- Last gear of a toy's gearbox. It drives the output hub through a slipping clutch.
- Datum: z = 0 lies 3.0 below the top of the mating pinion's teeth; mm.
- Pinion: acetal, 10 teeth, module 0.5, 20°, shifted +0.3, 9.0 from this axis. Its teeth rise from a larger wheel's face at z = −0.4. The gear needs 26 teeth.
- Steel pin on the axis: 1.5 across, ends at z = 1.4.
- Below: another gear on the same pin, top at z = −0.3, with a root circle of 4.05.
- Hub: 7 across, from z = 1.6 upward, turns inside this part when the clutch slips.
- Clutch fingers on the hub: z = 4.3 to 7.3, backs at radius 5.7, with four V noses, 15° wide, from radius 5.9 to 6.2, spaced 30° and 150° apart in turn.
- Housing: room 14.6 across above z = 3.2, roof over the rim at 7.6.
- Load: slips at up to 0.09 N m; 263 rpm, greased.
- 200,000 a year.

Gear and clutch drum are one moulding, so no joint has to carry the torque. At the slip limit the teeth bear 0.09 / 0.0065 = 14 N, spread over 3 mm of shared face. PA6 is tough enough for that and runs well against acetal.

The teeth are 3.4 mm high and shifted by −0.3 to suit the pinion. Above them stands the drum, 14 mm across, with 0.3 mm to the housing all round. Inside it are 24 notches, 0.3 mm deep, one every 15°, so all four noses drop in together. The wall behind a notch is 0.8 mm.

A 7.12 mm bore, 3 mm long, carries the gear on the hub. Under it a 1.2 mm web runs on the pin with 0.12 mm of play. A collar of 3.2 mm, 0.2 mm high, takes the thrust inside the lower gear's root circle, so teeth never rub on a face. The gate sits in a dimple in the underside.

The model, in CadQuery:

```python
"""Output gear. The wheel runs free on the clutch hub and carries the notched drum"""

from math import acos, cos, degrees, pi, radians, sin, tan
import cadquery as cq

LEAD_IN = 0.3
DRAFT = 1
FINE_DRAFT = 0.6
FLOAT = 0.2  # end float at each running face
PRESSURE_ANGLE = 20
SHIFT = 0.3  # plus on pinions, minus on wheels
BACKLASH = 0.16  # of the module, for a pair
GATE_DIMPLE = (2, 0.4)  # across, deep: the stub of a pin gate stays below the face
FINE_MODULE = 0.5
FINE_WHEEL = 26
LAST_FACE = 3
LAYER = 1.8
FIRST_LAYER = 13.5
GEAR_COLLAR = (3.2, 0.2)  # each gear runs on this plain collar, inside the teeth of the pinion below
GEAR_FLOAT = 0.1
GEAR_GATE = 4  # radius at which the gate's dimple lies
GEAR_PIN = (1.5, 12)  # ISO 2338, shut in at both ends, and so bought to a close length
GEAR_PLAY = 0.12
DRUM = 14
DRUM_CREST = 5.9  # radius
DRUM_NOTCHES = (24, 0.3)  # how many, deep
DRUM_FLOOR = 0.8
FINGER = (1.1, 3)  # thick, high
OUTPUT_HUB = 7
OUTPUT_WEB = 1.2
LAST_LAYER = FIRST_LAYER + 3 * LAYER
GEAR_TOP = LAST_LAYER + LAST_FACE
DRUM_START = GEAR_TOP + 2 * FLOAT
FINGER_START = DRUM_START + DRUM_FLOOR + GEAR_FLOAT
FINGER_END = FINGER_START + FINGER[1]
SLOPE = tan(radians(FINE_DRAFT))


def polar(radius, angle):
    return (radius * cos(radians(angle)), radius * sin(radians(angle)))


def post(diameter, root, tip, at=(0, 0), angle=DRAFT):
    """A drafted round post, or the core of a hole, from z = root to z = tip, where it has that diameter."""
    height = abs(tip - root)
    return cq.Workplane(
        obj=cq.Solid.makeCone(
            diameter / 2 + height * tan(radians(angle)),
            diameter / 2,
            height,
            cq.Vector(at[0], at[1], root),
            cq.Vector(0, 0, tip - root),
        )
    )


def bore(diameter, mouth, end):
    """The core of a straight hole from z = mouth to z = end, with a lead-in."""
    r, lead = diameter / 2, min(LEAD_IN, diameter / 8)
    shoulder = mouth + lead if end > mouth else mouth - lead
    return (
        cq.Workplane("XZ")
        .polyline([(0, mouth), (r + lead, mouth), (r, shoulder), (r, end), (0, end)])
        .close()
        .revolve(360, (0, 0), (0, 1))
    )


def tooth_outline(module, teeth, shift):
    """An involute wheel with fully rounded roots and a tooth on +x."""
    angle = radians(PRESSURE_ANGLE)
    base, root = module * teeth / 2 * cos(angle), module * (teeth / 2 - 1.25 + shift)
    tip = module * (teeth / 2 + 1 + shift)

    def half(radius):
        roll = acos(min(base / radius, 1))
        return degrees((pi / 2 + 2 * shift * tan(angle) - BACKLASH / 2) / teeth + tan(angle) - angle - tan(roll) + roll)

    middle = 0.6 * base + 0.4 * tip
    pitch = 360 / teeth
    wheel = cq.Workplane("XY").moveTo(*polar(base, -half(base)))
    for k in range(teeth):
        a = k * pitch
        wheel = (
            wheel.threePointArc(polar(middle, a - half(middle)), polar(tip, a - half(tip)))
            .lineTo(*polar(tip, a + half(tip)))
            .threePointArc(polar(middle, a + half(middle)), polar(base, a + half(base)))
            .threePointArc(polar(root, a + pitch / 2), polar(base, a + pitch - half(base)))
        )
    return wheel.close()


count, deep = DRUM_NOTCHES
start, floor, end = DRUM_START - LAST_LAYER, DRUM_START + DRUM_FLOOR - LAST_LAYER, FINGER_END - LAST_LAYER

drum = post(DRUM - 2 * (end - start) * SLOPE, start, end, angle=FINE_DRAFT)
notches = (
    cq.Workplane("XY", origin=(0, 0, floor))
    .polyline([polar(DRUM_CREST + deep * (1 - k % 2), 180 * k / count) for k in range(2 * count)])
    .close()
    .extrude(end - floor)
)

gear = (
    tooth_outline(FINE_MODULE, FINE_WHEEL, -SHIFT)
    .extrude(start)
    .union(drum)
    .cut(notches)
    .cut(bore(OUTPUT_HUB + GEAR_PLAY, floor, OUTPUT_WEB))
)

# The thrust collar under z = 0, the gate's dimple sunk into the face above it, and the bore that runs on a gear pin
gear = (
    gear.union(post(GEAR_COLLAR[0], 0, -GEAR_COLLAR[1]))
    .cut(post(GATE_DIMPLE[0], 0, GATE_DIMPLE[1], (0, GEAR_GATE), angle=15))
    .cut(bore(GEAR_PIN[0] + GEAR_PLAY, -GEAR_COLLAR[1], OUTPUT_WEB))
)

result = gear
```
